Two folding carbon blades are held between this hub and a flat plate above it. The hub sits on a drone motor that turns at up to 5,500 rpm with 0.65 N m. Each blade then pulls outward with 660 N.

All sizes in mm from the seat on the motor's axis; z away from the motor, x toward the blades:
- Motor: seat 21 diameter; M3 threads at y ±6; shaft head 7 x 1 in the middle, then a 3.96 pilot up to z 4, with a 0.5 x 45° flare at its foot.
- Blade bolts: shoulders of 3.97 diameter at x ±16, heads below the hub, free of play.
- Blade roots: 7.5 radius, 4.5 thick, with the same half width at the neck, between 0.5 washers of 14 diameter. Their undersides lie at z 4.5.
- Upper plate: underside at z 9.5, 6 wide in the middle.
- The blades fold a little over 90° each way, and must then stop.

600 a year. The blades come in balanced pairs.

The bolt holes set the blades' radius and so the balance. I mill the hub from 7075 and ream both holes in the same set-up as the outline and the bore for the motor's pilot. As drawn, the holes miss the brief: at 4 mm they leave the 3.97 mm shoulders 0.03 mm of play. They must be reamed to 3.96 mm instead, so that the bolts press in.

Each end is a 14 mm round eye, 4 mm thick, which supports the full washer. Even if the upper plate carried nothing, 660 N on (14 - 4) x 4 = 40 mm² would be 17 MPa of tension. The blade pulls at z 6.75, 4.75 mm above the middle of the eye, so bending would add 660 x 4.75 / (10 x 4² / 6) = 118 MPa. Together that is about 135 MPa, little over a quarter of the 500 MPa or so at which 7075-T6 yields.

Between the blades stands a block of 16.4 x 21 mm, 8.5 mm high. It clears the turning roots by 0.3 mm, and the blade's neck meets its corner at 91.8°. It stays 1 mm below the upper plate, so that the plate clamps the blades and not the block.

The two motor screws sink into the block and seat at z 3.2, beside the plate's narrow middle. Torque puts about 54 N on each. Underneath, a 7.2 x 1.2 mm recess clears the shaft's head, and a 4 mm bore centres the hub on the pilot.

The model, in FreeCAD:

```python
"""Propeller hub. The lower jaw of both blade roots, reamed for their bolts, and between them the block that stops the folded blades."""

import FreeCAD as App
import Part
from FreeCAD import Vector

PROP_PILOT, PROP_HOLES = 4, [(0, -6), (0, 6)]  # propeller seat: 4 pilot, two M3 at 12
SHAFT_HEAD_D = 7
SHAFT_HEAD_T = 1
PIVOT_R = 16
HUB_T, HUB_HALF, HUB_END_R, STOP_H, HUB_SEAT = 4, 10.5, 7, 8.5, 3.2
HUB_RECESS = SHAFT_HEAD_T + 0.2
PIVOTS = [(PIVOT_R, 0), (-PIVOT_R, 0)]
PIVOT_D = 4
ROOT_R = 7.5
ROOT_PLAY = 0.3  # between a moulded root and the stop block
STOP_X = PIVOT_R - ROOT_R - ROOT_PLAY
LEAD_IN = 0.4
UP, DOWN = Vector(0, 0, 1), Vector(0, 0, -1)


def bore(z, direction, points, d, depth):
    """Flat-bottomed holes that go from a plane into the piece."""
    return [Part.makeCylinder(d / 2, depth, Vector(x, y, z), direction) for x, y in points]


def lead_in(z, points, d):
    """45 degree countersinks that narrow upwards to the hole."""
    return [Part.makeCone(d / 2 + LEAD_IN, d / 2, LEAD_IN, Vector(x, y, z)) for x, y in points]


def stop_block(height):
    return Part.makeBox(2 * STOP_X, 2 * HUB_HALF, height, Vector(-STOP_X, -HUB_HALF, 0))


def upright_edges(shape, y):
    """The vertical edges at the sides of the stop block, y from the middle."""
    return [
        e for e in shape.Edges
        if e.BoundBox.ZLength > 1
        and abs(abs(e.CenterOfMass.x) - STOP_X) < 0.01
        and abs(abs(e.CenterOfMass.y) - y) < 0.01
    ]


def hub_plate():
    r, end = HUB_END_R, PIVOT_R + HUB_END_R
    slot = Part.Wire([
        Part.LineSegment(Vector(-PIVOT_R, -r, 0), Vector(PIVOT_R, -r, 0)).toShape(),
        Part.Arc(Vector(PIVOT_R, -r, 0), Vector(end, 0, 0), Vector(PIVOT_R, r, 0)).toShape(),
        Part.LineSegment(Vector(PIVOT_R, r, 0), Vector(-PIVOT_R, r, 0)).toShape(),
        Part.Arc(Vector(-PIVOT_R, r, 0), Vector(-end, 0, 0), Vector(-PIVOT_R, -r, 0)).toShape(),
    ])
    plate = Part.Face(slot).extrude(Vector(0, 0, HUB_T))
    plate = plate.fuse(stop_block(HUB_T)).removeSplitter()
    plate = plate.makeFillet(1, upright_edges(plate, HUB_HALF))
    return plate.makeFillet(2.2, upright_edges(plate, HUB_END_R))


stop = stop_block(STOP_H)
stop = stop.makeFillet(1, upright_edges(stop, HUB_HALF))
part = hub_plate().fuse(stop).removeSplitter()

part = part.cut(bore(0, UP, PIVOTS, PIVOT_D, HUB_T))
part = part.cut(lead_in(0, PIVOTS, PIVOT_D))
part = part.cut(bore(STOP_H, DOWN, PROP_HOLES, 6, STOP_H - HUB_SEAT))
part = part.cut(bore(STOP_H, DOWN, PROP_HOLES, 3.2, STOP_H))
part = part.cut(bore(STOP_H, DOWN, [(0, 0)], PROP_PILOT, STOP_H))
part = part.cut(bore(0, UP, [(0, 0)], SHAFT_HEAD_D + 0.2, HUB_RECESS))
part = part.cut(lead_in(HUB_RECESS, [(0, 0)], PROP_PILOT))

result = part.removeSplitter()
Part.show(result)
```
